So that wire can reach a crimping press from any side, its lower die stands on a holder that turns in steps of 30° or finer and bears 25 kN downward; 300 are needed a year. It turns on a seat 45 mm across, with a socket 18 mm wide and 11.5 mm deep, where an M5 set screw from the front and a 3 mm spring ball from the rear act 5 mm below the seat's face. A die adapter, 35 mm long and centred on the axis, slides in from the front with its sole 9 mm above the seat; its neck is 10.85 mm wide, its foot 17.6 mm wide and 2.85 mm thick, with wings that end 4.5 mm behind the axis, and it must lift out although a rail stands 42 mm in front of the axis.

Turning and sliding each get their own end: a round spigot below, a T-slot above. The holder is turned from 42CrMo4, milled, hardened and ground, because dies are changed and turned on it again and again.

The 18 mm spigot is 11 mm long, so the thrust goes through the flange and not its tip. A groove 5.2 mm wide takes set screw and ball. Its floor has 16 dimples, 22.5° apart, so 45° and 90° are both among the steps.

The T-slot is 18 mm wide and 3 mm high under an 11 mm neck. The adapter bears on the slot's floor, on about 530 mm²: 47 N/mm². An M5 screw from the side clamps the foot. A stop pin behind leaves 0.2 mm of play, so the shut dies can line themselves up before it is tightened.

In front, everything above the slot's floor is cut off 17.5 mm from the axis. After 22 mm of travel the wings are free and the adapter lifts out, with its front at 39.5 mm, short of the rail.

The model, in FreeCAD:

```python
"""Lower holder."""

from math import radians, tan
import FreeCAD as App
import Part
from FreeCAD import Vector

LEFT = Vector(-1, 0, 0)
UP = Vector(0, 0, 1)
PITCH = {5: 0.8}
RUN = 0.04
END_PLAY = 0.2
EDGE = 0.5
UNDERCUT_W, UNDERCUT_DEPTH = 1, 0.2  # where the wheel runs out at a ground shoulder
HOLDER_D = 45
HOLDER_H = 18
GROOVE_Z = -5
HOLDER_SPIGOT_D, HOLDER_SPIGOT_L, GROOVE_D, GROOVE_W, DETENTS = 18, 11, 15, 5.2, 16
SPIGOT_RELIEF_D = HOLDER_SPIGOT_D - RUN - 2 * UNDERCUT_DEPTH
DIMPLE_D = 2
DIMPLE_DEPTH = 0.6
TEE_W = 18
TEE_H = 3
TEE_NECK_H = 6
TEE_FLOOR, TEE_SCREW_DEPTH = HOLDER_H - TEE_NECK_H - TEE_H, (HOLDER_D - TEE_W) / 2 + 1.5
ADAPTER_L = 35
ADAPTER_W = 11
ADAPTER_STOP_D = 3
ADAPTER_STOP_Y = (ADAPTER_L + ADAPTER_STOP_D) / 2 + END_PLAY  # the play lets the shut dies line themselves up


def turned(profile):
    """Revolves (r, z) about z."""
    points = [Vector(x, 0, z) for x, z in profile]
    return Part.Face(Part.makePolygon(points + points[:1])).revolve(Vector(0, 0, 0), UP, 360)


def block(x, y, z):
    return Part.makeBox(x[1] - x[0], y[1] - y[0], z[1] - z[0], Vector(x[0], y[0], z[0]))


def drill(point, way, d, depth):
    """A blind hole that ends in the drill's point."""
    hole = Part.makeCylinder(d / 2, depth, point, way)
    tip = Part.makeCone(d / 2, 0, d / 2 / tan(radians(118 / 2)), point + way * depth, way)
    return hole.fuse(tip)


def core_size(d):
    return round(d - PITCH[d] + 0.01, 1)


def tap(point, way, d, depth):
    """A blind thread; the core hole runs three pitches further."""
    core = drill(point, way, core_size(d), depth + 3 * PITCH[d])
    return core.fuse(Part.makeCylinder(d / 2, depth, point, way))


def grooved_spigot(length, groove_z):
    """Hangs under z = 0; the set screw and the ball run in its groove."""
    r, root, upper, lower = (HOLDER_SPIGOT_D - RUN) / 2, GROOVE_D / 2, groove_z + GROOVE_W / 2, groove_z - GROOVE_W / 2
    relief = SPIGOT_RELIEF_D / 2
    return [(0, -length), (r - EDGE, -length), (r, EDGE - length), (r, lower), (root, lower), (root, upper), (r, upper),
            (r, -UNDERCUT_W), (relief, -UNDERCUT_W), (relief, 0)]


def holder_blank():
    r = HOLDER_D / 2
    disc = [(r - EDGE, 0), (r, EDGE), (r, HOLDER_H - 1), (r - 1, HOLDER_H), (0, HOLDER_H)]
    return turned(grooved_spigot(HOLDER_SPIGOT_L, GROOVE_Z) + disc)


neck_w = ADAPTER_W

r, floor, holder = HOLDER_D / 2, TEE_FLOOR, holder_blank()
out = r + 1  # the cuts start clear of the rim

dimple = drill(Vector(GROOVE_D / 2 + 1, 0, GROOVE_Z), LEFT, DIMPLE_D, DIMPLE_DEPTH + 1)
for k in range(DETENTS):
    holder = holder.cut(dimple.rotated(Vector(0, 0, 0), UP, k * 360 / DETENTS))

holder = holder.cut(block((-out, out), (-out, -ADAPTER_L / 2), (floor, HOLDER_H + 1)))
holder = holder.cut(block((-TEE_W / 2, TEE_W / 2), (-out, out), (floor, floor + TEE_H)))
holder = holder.cut(block((-neck_w / 2, neck_w / 2), (-out, out), (floor, HOLDER_H + 1)))
holder = holder.cut(Part.makeCylinder(ADAPTER_STOP_D / 2, floor + 2, Vector(0, ADAPTER_STOP_Y, -1)))
holder = holder.cut(tap(Vector(out, 0, floor + TEE_H / 2), LEFT, 5, TEE_SCREW_DEPTH + out - r))

result = holder.removeSplitter()
Part.show(result)
```
